A drone's spray hose runs along the underside of each arm. Design the holder that carries it.

- Arm: round aluminium tube, 38 mm outside. The holder can be slid on from the tube's end.
- Hose: 8 mm outside, flexible, parallel to the tube, with its axis 39 mm below the tube's axis so that it passes under a hinge.
- The hose can be threaded in endways. It must not be pinched.
- The holder must not turn or creep along the tube when the arm is folded and the hose tugs at it.
- Rotor vibration, sun, farm chemicals.
- Two on each of four arms: 4,000 a year.
- Removable with a hand tool.

One screw should do all the holding, so the piece is a slit ring with the hose's eye on a stem below it. The slit, 1.2 mm wide, runs from the ring down into the eye. An M3 screw across the stem, with a lock nut on its far side, closes it. Closing it fully takes about 0.4 mm off the ring's diameter. With a bore of 38 mm that would be too little: PA6 grows by about 0.25 mm over 38 mm as it takes up water from the air, and a tube 0.15 mm under size uses up the rest. So the ring's bore is moulded at 37.6 mm; it springs open onto the tube, and has 0.4 mm left to grip with.

The screw sits 26.5 mm below the tube's axis, between ring and eye, where its head clears both. The screw draws in the eye along with the ring, and a bore of 8.3 mm would be 7.9 mm across with the slit fully shut, and pinch the hose. So the eye's bore is 8.6 mm; shut, that leaves 8.2 mm, and the hose stays free.

PA6 is tough enough to be bent shut repeatedly. It must be a black, UV-stabilised grade, or the sun makes it brittle. The ring is 1.5 mm thick and 7 mm wide; the stem is 7.6 mm across. At 4,000 a year it is injection moulded, parted in its middle plane with 0.6 degrees of draft to both sides. The screw hole lies across that pull and is drilled afterwards.

The model, in build123d:

```python
"""Hose clip. The tube's axis is z and up is y: HOSE_Z and CLIP_SCREW_Z are heights along y."""

import math
from collections import namedtuple
from functools import cache
from build123d import *

FOOT = (Align.CENTER, Align.CENTER, Align.MIN)
CLEAR = {3: 3.4, 4: 4.5, 5: 5.5}
TUBE_D = 38
CLIP_BORE = TUBE_D - 0.4  # it springs open onto the tube, and still grips when damp has made it grow
CLIP_W = 7
CLIP_WALL = 1.5
CLIP_STEM = 7.6
HOSE_D = 8
HOSE_Z = -39
CLIP_SCREW_Z = -26.5


def tan(angle):
    return math.tan(math.radians(angle))


Hole = namedtuple("Hole", "at along d depth tap tap_depth ream countersink", defaults=(0, 0, 0, 0))


def drill(holes):
    """Cuts drilled holes, with their points, into the part being built."""
    with BuildPart() as bits:
        for hole in holes:
            mouth, r = Plane(hole.at, z_dir=hole.along), (hole.ream or hole.d) / 2
            with Locations(mouth.offset(-0.2)):
                Cylinder(r, hole.depth + 0.2, align=FOOT)
                if hole.tap:
                    Cylinder(hole.tap / 2, hole.tap_depth + 0.2, align=FOOT)
            with Locations(mouth.offset(hole.depth)):
                Cone(r, 0, r / tan(59), align=FOOT)
            if hole.countersink:
                with Locations(mouth.offset(-0.2)):
                    Cone(hole.countersink / 2 + 0.2, r, hole.countersink / 2 + 0.2 - r, align=FOOT)
    add(bits.part, mode=Mode.SUBTRACT)


@cache
def clip_moulding():
    """A slit ring round the arm, with an eye for the hose under it."""
    with BuildPart() as clip:
        with BuildSketch() as shape:
            Circle(CLIP_BORE / 2 + CLIP_WALL)
            with Locations((0, HOSE_Z)):
                Circle(HOSE_D / 2 + 1.9)
                Rectangle(CLIP_STEM, -HOSE_Z, align=(Align.CENTER, Align.MIN))
        extrude(shape.sketch, CLIP_W / 2, both=True, taper=0.6)
        with BuildSketch(mode=Mode.PRIVATE) as opening:
            Circle(CLIP_BORE / 2)
            with Locations((0, HOSE_Z)):
                Circle(HOSE_D / 2 + 0.3)  # leaves the hose free even with the slit shut
                Rectangle(1.2, -HOSE_Z, align=(Align.CENTER, Align.MIN))
        extrude(opening.sketch, CLIP_W / 2, both=True, taper=-0.6, mode=Mode.SUBTRACT)
    return clip.part


CLIP_HOLES = [Hole((CLIP_STEM / 2, CLIP_SCREW_Z, 0), (-1, 0, 0), CLEAR[3], CLIP_STEM + 1)]
blank = clip_moulding()
holes = CLIP_HOLES

with BuildPart() as piece:
    add(blank)
    drill(holes)

result = piece.part
```
